Two hardened jaws slide on the upper face of this plate, which closes the underside of a pneumatic gripper's body, 152.4 x 76.2 mm with its corners bevelled 6 mm. Taking the centre of that face as datum, the body has M6 threads at x = 0 and ±66.5, y = ±29.4, and 5 mm dowels standing 5.5 mm out at (33, 29.4) and (-33, -29.4); an 8 mm guide pin must stand upright at the centre, and grease arrives from a 3 mm drilling at (-52, 25.6) and has to reach the middle beneath a jaw. At the end of each opening stroke a wedge lands on the centre with 2,185 N; nothing may stand out below, 12 mm of thickness is free, and 400 are needed a year.

A sliding face that is also struck at every opening stroke calls for hard steel: 42CrMo4, milled from flat bar, hardened to 50 HRC and ground on both faces.

Thickness is 6.35 mm. Taken as a beam between the screw rows, the landing load gives 2,185 x 58.75 / 4 = 32 N m. A strip only 60 mm wide, less the pin hole, then sees about 92 MPa.

The six screws are countersunk to 13.8 mm, so their heads lie under the surface. The pin's hole is 7.98 mm for a press fit. The dowel holes are 5.04 mm, so the plate slips on and off for service.

A groove 4 mm wide and 1 mm deep carries the grease from the drilling to 8 mm short of the centre. Its root is rounded 0.5 mm, because sharp inside corners can crack in the quench.

The part in FreeCAD (millimetres):

```python
"""Cover plate: z = 0 is its underside; the brief's datum is the centre of the upper face, at z = 6.35."""

import FreeCAD as App
import Part
from FreeCAD import Vector

EDGE = 0.4  # edge break
PRESS = 0.02  # interference of the pressed pins
ROOT_R = 0.5  # inside corners of hardened pieces
BODY_L = 152.4
BODY_W = 76.2
CHANNEL_W = 41.3
GREASE_X = -52
GREASE_WAY_AT = (GREASE_X, BODY_W / 2 - 12.5)
WALL_T = (BODY_W - CHANNEL_W) / 2
WALL_Y = (BODY_W - WALL_T) / 2
PLATE_SCREW_X, PLATE_DOWEL_X = 66.5, 33
PLATE_SCREW_AT = [(k * s * PLATE_SCREW_X, s * WALL_Y) for s in (1, -1) for k in (-1, 0, 1)]
PLATE_DOWEL_AT = [(s * PLATE_DOWEL_X, s * WALL_Y) for s in (1, -1)]
PLATE_T, PLATE_CORNER = 6.35, 5.3
PLATE_HOLE_D, PLATE_SINK, PLATE_DOWEL_D = 6.6, 13.8, 5.04
PIN_D = 8
PIN_SEAT_D = PIN_D - PRESS
GROOVE_W, GROOVE_DEPTH, GROOVE_END = 4, 1, (-10, 0)  # leads the grease under the jaw's arm to the wedge


def bevelled_outline(corner):
    """The plate's outline with bevelled corners, clockwise."""
    x, y = BODY_L / 2, BODY_W / 2
    half = [(-x + corner, y), (x - corner, y), (x, y - corner), (x, -y + corner)]
    return half + [(-a, -b) for a, b in half]


def countersunk_hole(mouth, direction, radius, sink_radius):
    """Cutter for a through hole with a 90 degree countersink at its mouth."""
    hole = Part.makeCylinder(radius, PLATE_T, mouth, direction)
    sink = Part.makeCone(sink_radius, radius, sink_radius - radius, mouth, direction)
    return hole.fuse(sink)


points = [Vector(x, y, 0) for x, y in bevelled_outline(PLATE_CORNER)[::-1]]
outline = Part.makePolygon(points + points[:1])
plate = Part.Face(outline).extrude(Vector(0, 0, PLATE_T))
rims = [e for e in plate.Edges if abs(e.CenterOfMass.z - PLATE_T / 2) > PLATE_T / 4]
plate = plate.makeChamfer(EDGE, rims)

up, down = Vector(0, 0, 1), Vector(0, 0, -1)
holes = [countersunk_hole(Vector(x, y, 0), up, PLATE_HOLE_D / 2, PLATE_SINK / 2) for x, y in PLATE_SCREW_AT]
holes.append(countersunk_hole(Vector(0, 0, PLATE_T), down, PIN_SEAT_D / 2, PIN_SEAT_D / 2 + EDGE))
for x, y in PLATE_DOWEL_AT:
    holes.append(countersunk_hole(Vector(x, y, PLATE_T), down, PLATE_DOWEL_D / 2, PLATE_DOWEL_D / 2 + EDGE))
plate = plate.cut(holes)

# Grease groove
floor_z = PLATE_T - GROOVE_DEPTH
start = Vector(GREASE_WAY_AT[0], GREASE_WAY_AT[1], floor_z)
end = Vector(GROOVE_END[0], GROOVE_END[1], floor_z)
along = (end - start).normalize() * (GROOVE_W / 2)
side = Vector(-along.y, along.x, 0)
slot = Part.Wire([
    Part.LineSegment(start - side, end - side).toShape(),
    Part.Arc(end - side, end + along, end + side).toShape(),
    Part.LineSegment(end + side, start + side).toShape(),
    Part.Arc(start + side, start - along, start - side).toShape(),
])
groove = Part.Face(slot).extrude(Vector(0, 0, GROOVE_DEPTH))
groove = groove.makeFillet(ROOT_R, [e for e in groove.Edges if abs(e.CenterOfMass.z - floor_z) < 0.01])
plate = plate.cut(groove)

result = plate
Part.show(result)
```
